A rubber flap, 65 x 66 mm and 2 mm thick, is the exhaust valve of a vacuum pump stage, and it needs a part that clamps its heel and limits how far it opens. Two M6 screws, 44 mm apart, hold it to a flat iron seat. Taking the screw line as datum, the flap runs from 10 mm behind to 55 mm in front, and covers eight 9 mm ports in two rows at 34 and 46 mm. Steel washers 1.6 mm thick lie in the flap's screw holes. The valve opens up to 640 times a minute, always under oil. The flap must not fold sharply, and the gas needs at least the ports' own area to get out. Plan on 1,000 a year.

Eight 9 mm ports add up to 509 mm². A stop that rises at 12 degrees lets the flap's tip lift about 8.5 mm, and 8.5 x 66 mm = 560 mm² at the front edge alone, before counting the sides.

It is one piece of 2 mm DC01 sheet, laser cut with both 6.6 mm screw holes and bent once. The flat heel is 22 mm long and as wide as the flap, so it clamps the rubber across its full width. It rests on the 1.6 mm washers: the screws tighten on steel, and the 2 mm rubber is nipped by 0.4 mm. The bend lies 12 mm in front of the screws, well before the first ports, and its 4 mm outer radius gives the rubber a curve to roll on. The sloping part backs the flap almost to its tip. The steel stays bare, as it lives under oil.

The model, in CadQuery:

```python
"""High flap stop. x runs toward the flap's tip from 4 mm in front of the screw line; z = 0 is the heel's underside, which rests on the washers."""

from math import cos, radians, sin, tan
import cadquery as cq

FLAP_HEEL = -14
FLAP_SCREW_X = -4
FLAP_ROOT = 8
FLAP_TIP = 51
FLAP_LIFT = 12
STOP_T = 2
HIGH_FLAP = (66, 44)
CLEAR = {4: 4.5, 6: 6.6, 8: 9, 10: 11}


def polar(r, angle, centre=(0, 0)):
    return centre[0] + r * cos(radians(angle)), centre[1] + r * sin(radians(angle))


def flap_screws(flap, y=0):
    return [(FLAP_SCREW_X, y + side * flap[1] / 2) for side in (-1, 1)]


flap = HIGH_FLAP

tip = polar(FLAP_TIP - FLAP_ROOT, FLAP_LIFT, (FLAP_ROOT, 0))
knee = FLAP_ROOT - STOP_T * tan(radians(FLAP_LIFT / 2))
section = [(FLAP_HEEL, 0), (FLAP_ROOT, 0), tip, polar(STOP_T, 90 + FLAP_LIFT, tip), (knee, STOP_T), (FLAP_HEEL, STOP_T)]

stop = (
    cq.Workplane("XZ")
    .polyline(section)
    .close()
    .extrude(flap[0] / 2, both=True)
    .edges("|Y")
    .edges(cq.selectors.NearestToPointSelector((FLAP_ROOT, 0, 0)))
    .fillet(2 * STOP_T)
    .edges("|Y")
    .edges(cq.selectors.NearestToPointSelector((knee, 0, STOP_T)))
    .fillet(STOP_T)
)
screw_holes = cq.Workplane("XY").pushPoints(flap_screws(flap)).circle(CLEAR[6] / 2).extrude(STOP_T)

result = stop.cut(screw_holes)
```
